A motor shaft has to drive three planets of module 0.6, 20° and 24 teeth, which run 14.4 mm off its axis. Distances count forward from the motor's mounting face: the shaft is 7.98 mm across and ends at 21 mm, its 2 x 2 x 8 key lies between 2.7 and 10.7 mm, and the planets' faces run from 21 to 31 mm, with a wall at 33 mm. The gear is fitted before the motor is closed and must then pass a 16.5 mm hole; it turns at 600 rpm in grease and sees up to 6.75 N m in a bump, and 3,000 are wanted each year.

The centre distance fixes the teeth: 2 × 14.4 / 0.6 − 24 = 24, with a tip diameter of 15.6 mm that passes the hole. The planets lie wholly ahead of the shaft's end, so the bore stops there and the meshing teeth stand on solid steel.

In a bump each tooth carries 6.75 / (3 × 0.0072) = 312 N, or about 154 MPa at its root. I use 16MnCr5, hobbed, and case harden the teeth only. The sleeve stays soft for its keyway and for a bore ground to 7.968 mm, a press fit of 0.012 mm that helps the small key.

Behind the teeth a neck of 12.6 mm, below the 12.9 mm root circle, lets the hob run out. A 2.5 mm cross hole ends the keyway. The shaft covers it before it seats, so the last air must leak past the press fit.

The model, in build123d:

```python
"""Sun. z = 0 is its front end, 32 mm ahead of the motor's mounting face, and z runs back toward the motor.

Names that begin with X_ are stations counted rearward from the gearbox's own mounting face; the motor's face is at X_MOTOR.
"""

from math import acos, cos, degrees, pi, radians, sin, tan
from build123d import *

FLANGE_T = 9.5
BARREL_L = 38.5
ADAPTER_T = 5.5
X_BARREL = FLANGE_T
X_ADAPTER = X_BARREL + BARREL_L
X_MOTOR = X_ADAPTER + ADAPTER_T
LEAD_IN = 0.4
KEY_GRIP = 0.02  # keyways are narrower than the key in the shafts (P9), and wider by as much in the hubs
MODULE, PRESSURE_ANGLE, BACKLASH = 0.6, 20, 0.03
SUN_TEETH = 24
X_SUN, SUN_W, SUN_L, SUN_GRIP = 21.5, 11.5, 29.5, 0.012
SUN_NECK_D, SUN_NECK_L = 12.6, 6.5  # the hob's run-out
X_SUN_VENT, SUN_VENT_D = 42, 2.5
NEMA_SHAFT_L = 21
SHAFT_D = 8
SHAFT_SLIP = 0.02
X_SHAFT = X_MOTOR - NEMA_SHAFT_L
SMALL_KEY = 2
SMALL_KEYWAY_TOP = 5


def outline(outside, inside):
    """The outside and the inside of a turned piece as (radius, z) points, with their chamfers cut."""
    ring = [Vector(p[0] / 2, p[1]) for p in outside + inside[::-1]]
    corners = []
    for k, p in enumerate(outside + inside[::-1]):
        near = (ring[k - 1], ring[(k + 1) % len(ring)]) if len(p) > 2 else ()
        cut = [ring[k] + (q - ring[k]).normalized() * p[2] for q in near] or [ring[k]]
        corners.append([(v.X, v.Y) for v in cut])
    return sum(corners[:len(outside)], []), sum(corners[len(outside):], [])[::-1]


def half_section(turned):
    outside, inside = turned
    with BuildSketch(Plane.XZ) as section:
        Polygon(*outside, *inside[::-1], align=None)
    return section.sketch


SUN_D = MODULE * (SUN_TEETH + 2)
SUN_BORE, SUN_FLOOR_Z, SUN_VENT_Z = SHAFT_D - SHAFT_SLIP - SUN_GRIP, X_SHAFT - X_SUN, X_SUN_VENT - X_SUN
SUN_TURNED = outline(
    [(SUN_D, 0, 0.3), (SUN_D, SUN_W), (SUN_NECK_D, SUN_W), (SUN_NECK_D, SUN_W + SUN_NECK_L), (SUN_D, SUN_W + SUN_NECK_L), (SUN_D, SUN_L, 0.3)],
    [(0, 0), (0, SUN_FLOOR_Z), (SUN_BORE, SUN_FLOOR_Z), (SUN_BORE, SUN_L, LEAD_IN)])


def polar(radius, angle):
    return radius * cos(radians(angle)), radius * sin(radians(angle))


def involute_outline(teeth, tip, root, thickness):
    """Spur teeth between two radii, one centred on x, with that thickness on the pitch circle; inside the base circle the flanks are radial."""
    pitch, pressure = MODULE * teeth / 2, radians(PRESSURE_ANGLE)
    start = max(root, pitch * cos(pressure))

    def half_angle(radius):
        roll = acos(min(pitch * cos(pressure) / radius, 1))
        return degrees(thickness / 2 / pitch + tan(pressure) - pressure - tan(roll) + roll)

    with BuildSketch() as gear:
        with BuildLine():
            for k in range(teeth):
                centre, step = 360 * k / teeth, 360 / teeth
                rising, falling = ([polar(r, centre + side * half_angle(r)) for r in (start, pitch, tip)] for side in (-1, 1))
                ThreePointArc(*rising)
                Line(rising[2], falling[2])
                ThreePointArc(*falling[::-1])
                near, far = centre + half_angle(start), centre + step - half_angle(start)
                Polyline(falling[0], *([polar(root, near), polar(root, far)] if root < start else []), polar(start, far))
        make_face()
    return gear.sketch


def pinion_outline(teeth):
    return involute_outline(teeth, MODULE * (teeth / 2 + 1.02), MODULE * (teeth / 2 - 1.25), pi * MODULE / 2 - BACKLASH)


with BuildPart() as sun:
    revolve(half_section(SUN_TURNED), Axis.Z)
    with BuildSketch():
        Circle(SUN_D)
        add(pinion_outline(SUN_TEETH), mode=Mode.SUBTRACT)
    extrude(amount=SUN_W, mode=Mode.SUBTRACT)
    with Locations(Plane((SUN_D / 2, 0, SUN_VENT_Z), z_dir=(1, 0, 0))):
        Hole(SUN_VENT_D / 2, SUN_D / 2)
    with BuildSketch(Plane.XY.offset(SUN_VENT_Z)):
        Rectangle(SMALL_KEYWAY_TOP, SMALL_KEY + KEY_GRIP, align=(Align.MIN, Align.CENTER))
    extrude(amount=SUN_L - SUN_VENT_Z, mode=Mode.SUBTRACT)

result = sun.part
```
